Forearm of an indoor tabletop robot, 3,000 yearly. Elbow axis x 0, spindle x 375, underside z 0.

From below: reducer Ø70 at z 20 (Ø90 below z 8), sixteen M3 on Ø62 from 11.25°; spindle nut Ø56 at z −1, six M4 on Ø64 from 0°; bearing holder, also at z −1, hole Ø38 at (274,0), four M4 on Ø47 from 45°; tensioner M4 (316,−2), z −1; stop pin Ø16, 40 deep, (110,0); cover M3 (375,±48), (248,±33). The first link turns below, its top at z −11; its stops, 96 mm or more from the elbow axis, reach z −1.5.

From above, z 27.5: motor pilot Ø50, four M4 on Ø70 from 45°; clip M3 (−54,0). Motor plates, M4: z 70 at (156,31), (87,55), (83,27); z 48 at (189,−18), (116,−19), (122,−47). At z 82, M4: cover (−25,±63), (323,±50); brackets (8,±63), (58,±63); upper nut's plate (208,±54), (248,±52), (288,±50), (346,±48), (411,±30), dowels Ø4 (375,±47).

The cover leaves radius 75 about x −4, 56 about x 375. Spindle load: 6.9 kg, 100 N. Crash: 18 kN sideways on the pin.

Some sixty fastening points at several heights, 3,000 times a year, call for a die casting: A380, milled from below and above, then painted.

I make it a tray with a 4 mm floor and 3.5 mm walls rising to z 66, just inside the cover. A drum at the elbow encloses the reducer and carries the motor on top. An open tray twists, so diagonal ribs run from the drum to a bulkhead near x 205. From there the upper nut's plate, screwed down at ten points, closes the tray to a box.

The threads at z 82 stand on 8 mm posts, tied to the wall by ribs because a free post 78 mm high would bend. The motor plates' posts, up to 66 mm high, stand off the wall: a rib joins the rear two of each plate, and the plate itself holds the front one to them. The frame's faces for the two nuts lie 83 mm apart, so the nuts' alignment rests on the lower bore and the two dowel holes.

The stop pin is pressed into a 26 mm boss. Ribs spread its blow to the drum, a diagonal and a motor post.

The model, in CadQuery:

```python
"""Forearm frame. Heights are above the robot's table: the frame's underside, z 0 in the brief, is z 244 here."""

import math
import cadquery as cq

ARM2 = 375
CENTRE = [(0, 0)]
NOSE = [(ARM2, 0)]
PITCH = {3: 0.5, 4: 0.7, 5: 0.8, 8: 1.25, 10: 1.5, 12: 1.75}
TAP_DRILL = {3: 2.5, 4: 3.3, 5: 4.2}
THREAD_DEPTH = {3: 8, 4: 10, 5: 11.5}  # of blind holes
CLEAR = {3: 3.4, 4: 4.5, 5: 5.5, 8: 9}
COUNTERBORE = {3: 6.5, 4: 8, 5: 9.5, 8: 17}
LEAD_IN = 0.5
PRESS = 0.03  # a dowel's hole is this much under the dowel
REAM_RELIEF = 0.8  # the drill goes this much deeper than the reamer
STOCK = 0.6  # on cast faces that are machined
DRAFT = 1.5
RIB, ROOT_FILLET = 3, 1


def polar(radius, angle, centre=(0, 0)):
    return centre[0] + radius * math.cos(math.radians(angle)), centre[1] + radius * math.sin(math.radians(angle))


def circle_of(count, diameter, start=0, centre=(0, 0)):
    return [polar(diameter / 2, start + 360 * k / count, centre) for k in range(count)]


def both_sides(*spots):
    return [(x, side * y) for x, y in spots for side in (1, -1)]


def corners(length, width, centre=(0, 0)):
    return [(centre[0] + a * length / 2, centre[1] + b * width / 2) for a, b in ((1, 1), (-1, 1), (-1, -1), (1, -1))]


def tan(angle):
    return math.tan(math.radians(angle))


class Motor:
    def __init__(self, pilot, pcd, screws):
        self.pilot, self.pcd, self.screws = pilot, pcd, screws


class Reducer:
    def __init__(self, length, spline_d, spline_pcd):
        self.length, self.spline_d, self.spline_pcd = length, spline_d, spline_pcd


MOTOR_200 = Motor(pilot=50, pcd=70, screws=4)
REDUCER_20 = Reducer(length=33, spline_d=70, spline_pcd=62)


def spline_holes(unit):
    return circle_of(16, unit.spline_pcd, 11.25)


def motor_holes(motor):
    return circle_of(motor.screws, motor.pcd, 45)


ELBOW_SEAT = 231
J2_STOP_R = 110
PIN_D, PIN_OUT = 16, 10
PIN_L = 50
PIN_BOSS_D, PIN_CORE, PIN_DRILL, PIN_SHOULDER = 26, 12.5, 15.5, 2.5
PIN_DEPTH = PIN_L - PIN_OUT
FRAME_STRIKER = [(J2_STOP_R, 0)]
TAIL_X = -4
TAIL_R = 80
NOSE_R = 61
SIDE_ANGLE = math.degrees(math.acos((TAIL_R - NOSE_R) / (ARM2 - TAIL_X)))


def plan_point(x, inset, angle=SIDE_ANGLE):
    """The point of the forearm's outline that lies out from x on its centre line."""
    return polar(TAIL_R + (NOSE_R - TAIL_R) * (x - TAIL_X) / (ARM2 - TAIL_X) - inset, angle, (x, 0))


FRAME_Z, FRAME_INSET, DRUM_R, DRUM_Z = 244, 7.5, 52, 235
FRAME_FLOOR, FRAME_WALL, FRAME_RIM, FRAME_DRAFT = 248, 3.5, 310, 1.2
DECK_SEAT, DECK_TOP, DECK_REGISTER, DECK_SCREW_SEAT = ELBOW_SEAT + REDUCER_20.length, 271.5, 2.5, 268
PAD_Z, PAD_TOP, POST_D, POST_TOP, POST_INSET = 243, 250, 8, 326, 13.5
STOP_BOSS_TOP, STOP_BOSS_RIB = FRAME_Z + PIN_DEPTH + PIN_SHOULDER, 4
POST_DRAFT, POST_TIE = 0.7, 7
TRUSS_X, TRUSS_TOP = (102, 205), 271  # where the diagonal ribs meet the walls; the belts pass over them
FINS, FIN_PITCH, FIN_T, FIN_REACH, FIN_Z = 9, 7, 2.5, 62, 237
COVER_STATIONS = [(320, SIDE_ANGLE), (TAIL_X, 108)]
COVER_SCREWS = both_sides(*(plan_point(x, POST_INSET, angle) for x, angle in COVER_STATIONS))
SUPPORT_X, SUPPORT_PITCH, SUPPORT_FOOT_Y = 33, 50, 63
SUPPORT_SCREWS = corners(SUPPORT_PITCH, 2 * SUPPORT_FOOT_Y, (SUPPORT_X, 0))
NUT_PLATE_SCREWS = both_sides(*(plan_point(x, POST_INSET + 2) for x in (TRUSS_X[1], 245, 285)), (346, 48), polar(47, 40, NOSE[0]))
NUT_PLATE_DOWELS, DOWEL_D, DOWEL_L = both_sides((ARM2, 47)), 4, 12
PAN_SCREWS = both_sides((ARM2, 48), (248, 33))
NUT_RING_D = 56
NUT_FLANGE_D = 72
NUT_PCD = 64
NUT_SCREWS = circle_of(6, NUT_PCD, 0, NOSE[0])
BELT_PITCH = 3


class Belt:
    def __init__(self, teeth, small, large, z, angle):
        self.teeth, self.small, self.large, self.z, self.angle = teeth, small, large, z, angle


LIFT_BELT = Belt(216, 32, 60, 306, -8)
FIRST_BELT = Belt(130, 20, 75, 284, 12)
SECOND_BELT = Belt(120, 20, 80, 266, 0)


def pitch_radius(teeth):
    return teeth * BELT_PITCH / (2 * math.pi)


def centres(belt):
    """The distance between the pulleys at which the belt is taut."""
    small, large = pitch_radius(belt.small), pitch_radius(belt.large)
    distance = free = (belt.teeth * BELT_PITCH - math.pi * (small + large)) / 2
    for _ in range(12):
        lean = math.asin((large - small) / distance)
        distance = (free - lean * (large - small)) / math.cos(lean)
    return distance


IDLER = polar(-centres(SECOND_BELT), SECOND_BELT.angle, NOSE[0])
J3_MOTOR = polar(-centres(LIFT_BELT), LIFT_BELT.angle, NOSE[0])
J4_MOTOR = polar(-centres(FIRST_BELT), FIRST_BELT.angle, IDLER)
PLATE_OVER_BELT = 8  # underside of a motor plate above its belt's middle
PLATE_SLOTS = [(34, 0), (-38, 14), (-38, -14)]
J3_UNIT = cq.Location((*J3_MOTOR, LIFT_BELT.z + PLATE_OVER_BELT), (0, 0, 1), LIFT_BELT.angle)
J4_UNIT = cq.Location((*J4_MOTOR, FIRST_BELT.z + PLATE_OVER_BELT), (0, 0, 1), FIRST_BELT.angle)


def unit_posts(unit):
    return [(unit * cq.Location((x, y, 0))).toTuple()[0][:2] for x, y in PLATE_SLOTS]


def unit_height(unit):
    return unit.toTuple()[0][2]


HOLDER_FLANGE_D = 60
HOLDER_HOLE = 38
HOLDER_SLOTS = circle_of(4, 47, 45)
HOLDER_SCREWS = [(IDLER[0] + x, IDLER[1] + y) for x, y in HOLDER_SLOTS]
CAM_D = 24
CAM_THROW = 2
CAM_PIVOT = [(IDLER[0] + (HOLDER_FLANGE_D + CAM_D) / 2, -CAM_THROW)]
CLIP_SCREW = [(-54, 0)]
CLIP_BOSS_D = 7


def turned(profile, at=CENTRE):
    """A profile of (radius, z) revolved about upright axes."""
    body = cq.Workplane("XZ").polyline(profile).close().revolve(360, (0, 0, 0), (0, 1, 0)).val()
    return cq.Workplane("XY").pushPoints(at).eachpoint(lambda place: body.moved(place))


def holes(d, z0, z1, at=CENTRE):
    return cq.Workplane("XY", origin=(0, 0, z0)).pushPoints(at).circle(d / 2).extrude(z1 - z0)


def register(d, mouth, floor, at=CENTRE):
    """A bored seat with its lead-in."""
    way = math.copysign(LEAD_IN, floor - mouth)
    return turned([(0, mouth), (d / 2 + LEAD_IN, mouth), (d / 2, mouth + way), (d / 2, floor), (0, floor)], at)


def dowel_holes(d, mouth, floor, at):
    drill, end = (round(d) - 0.2) / 2, floor + math.copysign(REAM_RELIEF, floor - mouth)
    return turned([(0, mouth), (d / 2, mouth), (d / 2, floor), (drill, floor), (drill, end), (0, end)], at)


def blind_threads(size, mouth, way, at=CENTRE):
    """Tapped up (1) or down (-1) from the mouth, and drilled three pitches further."""
    end, core = mouth + way * THREAD_DEPTH[size], TAP_DRILL[size] / 2
    floor = end + way * 3 * PITCH[size]
    return turned([(0, mouth), (size / 2, mouth), (size / 2, end), (core, end), (core, floor), (0, floor + way * core * tan(20))], at)


def pin_seat(mouth, at):
    """Reamed upward for a stop pin, which lands on the shoulder round the cored hole."""
    reamed, drilled, floor = (PIN_D - PRESS) / 2, PIN_DRILL / 2, mouth + PIN_DEPTH
    return turned([(0, mouth), (reamed + LEAD_IN, mouth), (reamed, mouth + LEAD_IN), (reamed, floor - REAM_RELIEF),
                   (drilled, floor - REAM_RELIEF), (drilled, floor), (0, floor)], at)


def bosses(d, root, tip, at=CENTRE, draft=DRAFT):
    """Drafted rounds, d across at the tip."""
    return turned([(0, root), (d / 2 + abs(tip - root) * tan(draft), root), (d / 2, tip), (0, tip)], at)


def cored(d, mouth, floor, at=CENTRE, draft=3):
    return bosses(d, mouth, floor, at, draft)


def ribs(lines, root, tip, draft=DRAFT, width=RIB):
    """Drafted ribs, each from one point of the plan to another."""
    foot, walls = width / 2 + abs(tip - root) * tan(draft), []
    section = [(-foot, root), (foot, root), (width / 2, tip), (-width / 2, tip)]
    for (x0, y0), (x1, y1) in lines:
        run = cq.Vector(x1 - x0, y1 - y0, 0)
        across = cq.Vector(-run.y, run.x, 0)
        plane = cq.Plane(origin=(x0, y0, 0), xDir=across, normal=run)
        walls.append(cq.Workplane(plane).polyline(section).close().extrude(run.Length).val())
    return cq.Workplane("XY").newObject(walls)


def root_fillets(body, z):
    """Rounds the roots of all that stands on the floor at z."""
    return body.faces("|Z").filter(lambda face: abs(face.Center().z - z) < 0.01).edges().fillet(ROOT_FILLET)


def oval(x0, r0, x1, r1, z):
    """Two circles on the x axis and their tangents."""
    angle = math.degrees(math.acos((r0 - r1) / (x1 - x0)))
    a, b, c, d = [polar(r, side * angle, (x, 0)) for x, r, side in ((x0, r0, -1), (x1, r1, -1), (x1, r1, 1), (x0, r0, 1))]
    return (
        cq.Workplane("XY", origin=(0, 0, z))
        .moveTo(*a)
        .lineTo(*b)
        .threePointArc((x1 + r1, 0), c)
        .lineTo(*d)
        .threePointArc((x0 - r0, 0), a)
        .wire()
        .val()
    )


def forearm_plan(inset, z):
    return oval(TAIL_X, TAIL_R - inset, ARM2, NOSE_R - inset, z)


def frame_body(wall, bottom, top):
    plans = [forearm_plan(FRAME_INSET + wall - (z - FRAME_Z) * tan(FRAME_DRAFT), z) for z in (bottom, top)]
    return cq.Workplane(obj=cq.Solid.makeLoft(plans, True))


def to_wall(spot):
    """The line from a post to the middle of the frame's wall."""
    x = min(max(spot[0], TAIL_X), ARM2)
    return spot, plan_point(x, FRAME_INSET + 1, math.degrees(math.atan2(spot[1], spot[0] - x)))


WALL_THREADS = COVER_SCREWS + SUPPORT_SCREWS + NUT_PLATE_SCREWS


def forearm_frame_casting():
    root, deck, wall_posts = FRAME_FLOOR - 1, DECK_TOP + STOCK, WALL_THREADS + NUT_PLATE_DOWELS
    casting = frame_body(0, FRAME_Z, FRAME_RIM).faces("<Z").edges().fillet(1)
    casting = casting.cut(frame_body(FRAME_WALL, FRAME_FLOOR, FRAME_RIM + 1))
    # Drum over the elbow's reducer, ribbed to the walls
    casting = casting.union(turned([(0, DRUM_Z), (DRUM_R - 0.3, DRUM_Z), (DRUM_R, FRAME_Z + 1), (DRUM_R - 1.5, deck), (0, deck)]))
    spokes = [(polar(DRUM_R - 3, angle), to_wall(polar(reach, angle))[1]) for turn, reach in ((58, 76), (128, 70), (162, 70)) for angle in (turn, -turn)]
    casting = casting.union(ribs(spokes, root, DECK_TOP - 2))
    # Diagonal ribs carry the twist from the drum to a bulkhead; from there the nut plate closes the tray to a box
    rear, front = [both_sides(plan_point(x, FRAME_INSET + 2)) for x in TRUSS_X]
    casting = casting.union(ribs([*zip(both_sides(polar(DRUM_R - 3, 30)), rear), *zip(rear, front[::-1]), front], root, TRUSS_TOP))
    # Posts for the motor plates
    for unit in (J3_UNIT, J4_UNIT):
        casting = casting.union(bosses(POST_D, root, unit_height(unit) + STOCK, unit_posts(unit), POST_DRAFT))
        casting = casting.union(ribs([unit_posts(unit)[1:]], root, unit_height(unit) - 2, FRAME_DRAFT))
    # Pads for the spline nut, bearing holder, tension cam, stop pin, bottom cover and harness clip
    for at, d, bore in ((NOSE, NUT_FLANGE_D + 2, NUT_RING_D), ([IDLER], HOLDER_FLANGE_D + 2, HOLDER_HOLE)):
        casting = casting.union(
            turned([(0, PAD_Z - STOCK), (d / 2, PAD_Z - STOCK), (d / 2 + 1, FRAME_Z + 1), (d / 2, PAD_TOP), (0, PAD_TOP)], at)
        )
        casting = casting.cut(cored(bore - 2, PAD_TOP, PAD_Z - STOCK, at))
    diagonal = tuple(a + (b - a) / 4 for a, b in zip(rear[0], front[1]))
    casting = (
        casting.union(bosses(CAM_D, FRAME_Z + 1, PAD_Z - STOCK, CAM_PIVOT, 20))
        .union(bosses(10, root, PAD_TOP, CAM_PIVOT, 6))
        .union(bosses(PIN_BOSS_D, root, STOP_BOSS_TOP, FRAME_STRIKER))
        .union(ribs([(FRAME_STRIKER[0], end) for end in ((DRUM_R - 3, 0), diagonal)], root, TRUSS_TOP - 1, width=STOP_BOSS_RIB))
        .union(ribs([(FRAME_STRIKER[0], unit_posts(J4_UNIT)[1])], root, STOP_BOSS_TOP - 1, width=STOP_BOSS_RIB))
        .cut(cored(PIN_CORE, FRAME_Z, STOP_BOSS_TOP, FRAME_STRIKER, DRAFT))
        .union(bosses(8, root, PAD_TOP, PAN_SCREWS[2:], 6))
        .union(bosses(CLIP_BOSS_D, root, deck, CLIP_SCREW))
    )
    casting = root_fillets(casting, FRAME_FLOOR)
    # Posts along the wall for the cover, brackets and nut plate
    casting = (
        casting.union(bosses(POST_D, root, POST_TOP + STOCK, wall_posts, POST_DRAFT))
        .union(ribs([to_wall(spot) for spot in wall_posts], root, FRAME_RIM - 1, POST_DRAFT, POST_TIE))
        .cut(cored(2.5, POST_TOP + STOCK, POST_TOP - 5, wall_posts, 2.5))
        .union(bosses(POST_D + 1, root, TRUSS_TOP + 1, both_sides(plan_point(TRUSS_X[0] - 6, FRAME_INSET + 5.5))))  # for ejectors, where the ribs meet the walls
    )
    # A row of fins ties the drum's front to the floor
    fins = [(k - FINS // 2) * FIN_PITCH for k in range(FINS)]
    casting = casting.union(
        ribs([[(math.sqrt(reach ** 2 - y ** 2), y) for reach in (DRUM_R - 2, FIN_REACH)] for y in fins], FRAME_Z + 1, FIN_Z, 4, FIN_T)
    )
    casting = casting.union(bosses(FIN_T + 0.4, FRAME_Z + 1, FIN_Z, [(math.sqrt(FIN_REACH ** 2 - y ** 2), y) for y in fins], 4))
    # Room for the reducer, with a ring that centres its circular spline
    ring, lip, seat = REDUCER_20.spline_d / 2, DECK_SEAT - DECK_REGISTER, DECK_SEAT - STOCK
    casting = casting.cut(
        turned([(0, DRUM_Z), (DRUM_R - 4, DRUM_Z), (DRUM_R - 5.2, DECK_TOP - 4.5), (ring + 5, DECK_TOP - 4.5), (ring + 3.5, lip),
                (ring - STOCK + 0.2, lip), (ring - STOCK, seat), (0, seat)])
    )
    casting = root_fillets(casting, DECK_TOP - 4.5)
    return casting.cut(cored(MOTOR_200.pilot - 2.2, deck, seat))


frame = (
    forearm_frame_casting()
    .cut(cq.Workplane("XY", origin=(0, 0, POST_TOP)).rect(3 * ARM2, 3 * TAIL_R).extrude(1))
    .cut(blind_threads(4, POST_TOP, -1, WALL_THREADS))
    .cut(dowel_holes(DOWEL_D - PRESS, POST_TOP, POST_TOP - DOWEL_L / 2, NUT_PLATE_DOWELS))
)
for unit in (J3_UNIT, J4_UNIT):
    frame = frame.cut(holes(POST_D + 1, unit_height(unit), unit_height(unit) + 1, unit_posts(unit)))
    frame = frame.cut(blind_threads(4, unit_height(unit), -1, unit_posts(unit)))
# Elbow: motor above, circular spline below
frame = (
    frame.cut(holes(2 * DRUM_R, DECK_TOP, DECK_TOP + 1))
    .cut(holes(CLIP_BOSS_D + 10, DECK_TOP, DECK_TOP + 1, CLIP_SCREW))
    .cut(blind_threads(3, DECK_TOP, -1, CLIP_SCREW))
    .cut(register(MOTOR_200.pilot, DECK_TOP, DECK_SEAT - 1))
    .cut(register(REDUCER_20.spline_d, DECK_SEAT - DECK_REGISTER, DECK_SEAT))
    .cut(holes(CLEAR[3], DECK_SEAT, DECK_TOP, spline_holes(REDUCER_20)))
    .cut(holes(COUNTERBORE[3], DECK_SCREW_SEAT, DECK_TOP, spline_holes(REDUCER_20)))
    .cut(holes(4, DECK_TOP, DECK_SEAT - DECK_REGISTER, motor_holes(MOTOR_200)))
)
# Underside
frame = (
    frame.cut(holes(NUT_FLANGE_D + 6, PAD_Z - 1, PAD_Z, [*NOSE, IDLER]))
    .cut(holes(CAM_D + 4, PAD_Z - 1, PAD_Z, CAM_PIVOT))
    .cut(register(NUT_RING_D, PAD_Z, PAD_TOP, NOSE))
    .cut(holes(HOLDER_HOLE, PAD_Z, PAD_TOP, [IDLER]))
    .cut(holes(4, PAD_Z, PAD_TOP, NUT_SCREWS + HOLDER_SCREWS + CAM_PIVOT))
    .cut(pin_seat(FRAME_Z, FRAME_STRIKER))
    .cut(blind_threads(3, FRAME_Z, 1, PAN_SCREWS))
)

result = frame
```
